This wheel takes the drive from a gearmotor to a shaft 25 mm above it, at equal speed, by a round polyurethane belt 1.5 mm thick. The wheel on the other shaft has a pitch diameter of 14 mm.

All distances are from the motor's front face. The motor shaft is 3 mm thick and 9 mm long. From 2 mm outward it has a flat, 1 mm from the axis. The belt must run at 5.1 mm. Screw heads beside the shaft stand up to 3.3 mm high, and there is free room out to 12 mm.

The belt has to slip before anything breaks, at about 22 mN·m, and it is stretched on and off over the rim by hand. The wheel must come off the shaft for repair. 30 rpm, dry, indoors; 400 a year.

Equal speed calls for the same 14 mm pitch diameter, so the groove's root is 12.5 mm for a 1.5 mm belt. The groove is round-bottomed and 2 mm wide. The belt sits on its floor and is not wedged between the walls, which would raise the torque at which it slips. The rim is 15 mm, so the belt has only 1.25 mm to climb when it is pulled on.

I turn the wheel from 6061 bar; a moulded one would need a tool.

The rim is 3 mm wide and starts 3.6 mm from the motor, 0.3 mm clear of the screw heads. No hub fits on that side, so it points outward: 8 mm across and 3.5 mm long. An M2 set screw, 1.6 mm into the hub, meets the shaft's flat near its end. A 3 mm long screw lies flush with the hub. The bore is 3.03 mm, with a 0.3 mm lead-in at both ends.

The part in FreeCAD (millimetres):

```python
"""Motor pulley. Z = 0 is the rim's outer face, 6.6 mm from the motor's front face; +Z points toward the motor, and the hub lies below."""

import FreeCAD as App
import Part
from FreeCAD import Vector

EDGE = 0.3  # lead-in chamfer at both ends of the bore
SHAFT_D = 3
PULLEY_PITCH, PULLEY_RIM, PULLEY_WIDE, PULLEY_PLAY, GROOVE_R = 14, 15, 3, 0.03, 1
BELT_D = 1.5  # polyurethane, stretched by 5%; the motor's slide takes it up to 9.5%
HUB_D = 8
HUB_LENGTH = 3.5
SET_SCREW = 2
SET_SCREW_Z = -1.6

GROOVE_ROOT = PULLEY_PITCH - BELT_D
shaft = SHAFT_D

rim_r = PULLEY_RIM / 2
hub_r = HUB_D / 2
bore_r = (shaft + PULLEY_PLAY) / 2
mouth_r = shaft / 2 + EDGE
sink = mouth_r - bore_r  # 45 degree lead-in
groove_z = PULLEY_WIDE / 2
groove_x = GROOVE_ROOT / 2 + GROOVE_R  # centre of the groove's round bottom

groove_low = Vector(groove_x, 0, groove_z - GROOVE_R)
groove_high = Vector(groove_x, 0, groove_z + GROOVE_R)

# Half section, from the groove's upper side around the bore to its lower side
outline = Part.makePolygon([
    groove_high,
    Vector(rim_r, 0, groove_z + GROOVE_R),
    Vector(rim_r, 0, PULLEY_WIDE),
    Vector(mouth_r, 0, PULLEY_WIDE),
    Vector(bore_r, 0, PULLEY_WIDE - sink),
    Vector(bore_r, 0, -HUB_LENGTH + sink),
    Vector(mouth_r, 0, -HUB_LENGTH),
    Vector(hub_r, 0, -HUB_LENGTH),
    Vector(hub_r, 0, 0),
    Vector(rim_r, 0, 0),
    Vector(rim_r, 0, groove_z - GROOVE_R),
    groove_low,
])
groove = Part.Arc(groove_low, Vector(GROOVE_ROOT / 2, 0, groove_z), groove_high).toShape()
profile = Part.Face(Part.Wire(outline.Edges + [groove]))
wheel = profile.revolve(Vector(0, 0, 0), Vector(0, 0, 1), 360)

set_screw = Part.makeCylinder(SET_SCREW / 2, HUB_D, Vector(0, 0, SET_SCREW_Z), Vector(1, 0, 0))
wheel = wheel.cut(set_screw)

result = wheel
Part.show(result)
```
